Job: carry one motor and leg of a small quadcopter out from its centre, and carry the motor's two 0.6 mm leads. The leads come with a 3.2 mm wide plug already fitted, and must go in and out with it on.

Measured outward from the craft's centre, the inner seat runs from 12 to 21 mm and the outer one from 49.8 to 59. Both are 2.6 mm square with small ribs. The outer seat's ribs leave 2.4. The inner seat's leave 2.48, except for one pair low on the flanks, 0.8 below the axis, which leaves 2.4. The inner seat is thin plastic, so this part has to yield at that pair.

The motor's axis is at 65.8 mm. In a level fall the leg pushes up there with 11.3 N. A slight bend is then acceptable, since the part can be replaced, but it mustn't fold. Mass counts, since the craft weighs 56 g. The year's need is 400,000.

A tube would hide the leads, but their plug is wider than the whole seat. So I use a channel, open downward, and the leads are pressed in from the side. The 1.1 mm groove grips two 0.6 leads side by side.

The outside is 2.5 square, and the length of 47 fills both seats. The walls are 0.7. The groove also leaves two legs that spring inward at the tight ribs, which spares the plastic.

The worst section is at the inner seat's mouth: 11.3 N x 44.8 mm = 506 N mm on a modulus of 1.68 mm³, or 300 MPa. 6061-T6 yields at about 275, so a hard fall can leave a slight bend. Folding takes about 17 N.

Drawn stock only needs sawing, and there are no holes to weaken it. Tumbling takes off edges that would chafe the leads, and the surface is anodised black. Each boom weighs 0.54 g.

The model, in CadQuery:

```python
"""Boom. x runs outward from its inner end, which lies 12 mm from the craft's centre; z is up, from the boom's axis."""

import cadquery as cq

BOOM = 2.5
BOOM_WALL = 0.7
BOOM_LONG = 47
GROOVE = BOOM - 2 * BOOM_WALL

groove = (
    cq.Workplane("YZ")
    .center(0, -BOOM_WALL / 2)
    .rect(GROOVE, BOOM - BOOM_WALL)
    .extrude(BOOM_LONG)
)

boom = cq.Workplane("YZ").rect(BOOM, BOOM).extrude(BOOM_LONG).cut(groove)

result = boom
```
